Between each two neighbouring arms of a drone's hub, a gap must be closed against rain and hose water, because a bare 78 V bus lies inside; the wall carries no load, and 600 are needed a year. Two parallel plates, 1.9 mm thick and 76.2 mm apart, bound it above and below: measured from the hub's centre along the gap's centreline, their edge lies at 305 mm, runs straight for 102 mm to each side and then turns 42 degrees outward, and each plate has two slots of 22 x 1.8 mm, centred 300.6 mm out and 50 mm to either side. At its ends the wall meets two flat webs, which run parallel to arm axes 30 degrees to either side of the centreline, 39.2 mm from those axes, and end 390 mm from the centre.

With no load to carry, this can be thin sheet: 0.76 mm 5052, laser-cut and bent, since that alloy bends without cracking. Two bends of 42 degrees let the wall follow the plates' edge 4 mm inside it. Their inner radius is 1.5 mm, about twice the thickness. The 68 mm wings end just short of the webs, close enough for sealant to bridge. The gap is only 0.02 mm as drawn: a bend 1 degree short would put a wing's end 1.1 mm into its web, but so thin a wing springs back that far under about 2 N, and a bend 1 degree too far leaves little more than 1 mm to seal.

The strip is as high as the gap, 76.2 mm. Two tabs on each long edge, 20 mm wide, drop into the plates' slots and place the wall without screws. They stand out 1.8 mm, so they stay inside the 1.9 mm plates. The slots leave 2 mm of play along the wall and about 1 mm across it, which lets it settle between the webs when its two bends are not quite alike; the sealant bed then fixes the wall and closes the slots.

CAD program (CadQuery, mm):

```python
"""Side wall. A strip with two wings bent toward z, which is outward.

x runs along the wall and y from plate to plate, from the middle of the gap; z = 0 is the inner face, 300.24 mm from the hub's centre.
"""

import math
import cadquery as cq

BOTH = (1, -1)
ARM_COUNT = 6
VALLEY_R = 312  # to an outline 7 mm outside the plates' edge, from which the wall is set in
FACET_TURN, FACET_R = 72, 165.5  # that outline past its bend: direction of its normal from the arm's axis, distance from the hub's centre
HUB_GAP = 76.2  # between the plates
WALL_INSET, WALL_T, WALL_WING, WALL_BEND_R = 11, 0.76, 68, 1.5  # side walls close the hub from web to web
WALL_R, WALL_BEND = VALLEY_R - WALL_INSET, FACET_TURN - 180 / ARM_COUNT
WALL_HALF = (WALL_R * math.cos(math.radians(WALL_BEND)) - FACET_R + WALL_INSET) / math.sin(math.radians(WALL_BEND))
TAB_AT = 50
WALL_TAB = (20, 1.8)


def wall_tabs():
    return (
        cq.Workplane("XY")
        .pushPoints([(s * TAB_AT, 0) for s in BOTH])
        .box(WALL_TAB[0], HUB_GAP + 2 * WALL_TAB[1], WALL_T, centered=(True, True, False))
    )


turn, back = math.radians(WALL_BEND), WALL_BEND_R * math.tan(math.radians(WALL_BEND / 2))
face = [(WALL_HALF + d * math.cos(turn), WALL_T + d * math.sin(turn)) for d in (back, WALL_WING)]
rear = [(u + WALL_T * math.sin(turn), v - WALL_T * math.cos(turn)) for u, v in face]
wall = (
    cq.Workplane("XZ", origin=(0, HUB_GAP / 2, 0))
    .moveTo(0, 0)
    .lineTo(WALL_HALF - back, 0)
    .tangentArcPoint(rear[0], relative=False)
    .lineTo(*rear[1])
    .lineTo(*face[1])
    .lineTo(*face[0])
    .tangentArcPoint((WALL_HALF - back, WALL_T), relative=False)
    .lineTo(0, WALL_T)
    .close()
    .extrude(HUB_GAP)
    .mirror("YZ", union=True)
)

result = wall.union(wall_tabs())
```
